Two live contact brackets must ride on the earthed armature of a contactor insulated for 660 V. One part joins them and insulates them.

Datum: the armature's front face, on its centreline, at the lower of its two M8 threads.
- Armature: 86 mm wide, with the second thread 48 mm above the first.
- Brackets: 25 mm wide, centred 70 mm to each side, with their backs 20 mm in front of the armature. Each has M6 bolts 17 and 35 mm above the datum, with nuts behind.
- Each bracket must shift 1.5 mm up or down, so that both poles touch together.
- Each contact is pushed upward with 59 N, 84 mm in front of the bracket's back.
- Live metal, nuts included, keeps 8 mm through air and 14 mm over surfaces from the armature and its bolts.
- The air is warm and dusty, and the part swings a million times.
- 1,000 a year, tooling spread over 5,000.

Insulation and adjustment shape this part. I compression-mould it in bakelite, which stays stiff when warm. Pockets open at the back and ribs stand at the front, so with 1° of draft it leaves a two-part mould without slides.

- **Hub:** 14 mm thick, bolted through two 9 mm holes.
- **Wings:** 20 mm thick at the brackets. Pockets from behind leave a 9.5 mm floor, give the nuts room and avoid a thick lump that cures slowly. The nuts stay 21 mm from the armature.
- **Slots:** 6.6 mm wide and 3 mm longer than that, for 1.5 mm of shift either way.
- **Strength:** each contact twists its wing with 59 N × 84 mm = 5 Nm. Across a pocket's floor the stress is 5,000 / (0.28 × 41 × 9.5²) = 5 MPa, low for bakelite. The wings deepen toward the hub, to about 50 mm.
- **Ribs:** two ribs stand 18 mm above the hub beside the bolt heads. They stop 8 mm short of the hub's ends, so the shortest surface path from a bolt head to a bracket runs round a rib, not over it. The rib adds only about 9 mm to a path of about 50 mm, which already exceeds the 14 mm needed.

The model, in CadQuery:

```python
"""Carrier."""

import cadquery as cq

DRAFT = 1
CLEAR = {3: 3.4, 5: 5.5, 6: 6.6, 8: 9, 10: 11, 16: 17.5}  # ISO 273 clearance holes
POLE_Y, BAR_W = 70, 25
CARRIER_T = 14
HUB_W = 94
HUB_Z = (13, 109)
CARRIER_BOLTS = (38, 86)
WING_T, WING_Y, WING_Z, WING_SLOPE, WING_PAD = 20, 95, (44, 83), 12, 45
WING_FLOOR, WING_POCKET = 9.5, (47, 81)  # pockets for the brackets' nuts
BRACKET_SET = 1.5  # slots let each bracket shift so far either way, to set overtravel and even touch
BARRIER_Y, BARRIER_T, BARRIER_H = 18, 5, 32
BRACKET_BOLTS = (55, 73)


def drafted_pair(xs, y, width, radius, height):
    """Two drafted blocks with rounded corners, between two x and centred on -y and y."""
    middle = (xs[0] + xs[1]) / 2
    sketch = (
        cq.Sketch()
        .push([(middle, -y), (middle, y)])
        .rect(xs[1] - xs[0], width)
        .reset()
        .vertices()
        .fillet(radius)
    )
    return cq.Workplane("XY").placeSketch(sketch).extrude(height, taper=DRAFT)


def carrier_body():
    """The carrier lies on its back, with x up the armature from 38 mm below its lower M8 thread."""
    (low, high), root = WING_Z, WING_Y - 10
    side = HUB_W / 2
    outline = [
        (HUB_Z[0], -side),
        (low, -side),
        (low, -root),
        (high, -root),
        (high + WING_SLOPE, -side),
        (HUB_Z[1], -side),
        (HUB_Z[1], side),
        (high + WING_SLOPE, side),
        (high, root),
        (low, root),
        (low, side),
        (HUB_Z[0], side),
        (HUB_Z[0], -side),
    ]
    plate = cq.Sketch().polygon(outline).vertices("<X or >X").fillet(3)
    body = cq.Workplane("XY").placeSketch(plate).extrude(CARRIER_T, taper=DRAFT)

    wings = drafted_pair((low - 1, high + 1), WING_Y - WING_PAD / 2, WING_PAD, 3, WING_T)
    barriers = drafted_pair((HUB_Z[0] + 8, HUB_Z[1] - 8), BARRIER_Y, BARRIER_T, 2, BARRIER_H)

    bolts = (
        cq.Workplane("XY")
        .pushPoints([(x, 0) for x in CARRIER_BOLTS])
        .circle(CLEAR[8] / 2)
        .extrude(WING_T, taper=-DRAFT / 2)
    )
    slots = (
        cq.Workplane("XY")
        .pushPoints([(x, y) for x in BRACKET_BOLTS for y in (-POLE_Y, POLE_Y)])
        .slot2D(2 * BRACKET_SET + CLEAR[6], CLEAR[6])
        .extrude(WING_T, taper=-DRAFT / 2)
    )
    return body.union(wings).union(barriers).cut(bolts).cut(slots)


pockets = drafted_pair(WING_POCKET, POLE_Y, BAR_W + 5, 5, WING_T - WING_FLOOR)

result = carrier_body().cut(pockets)
```
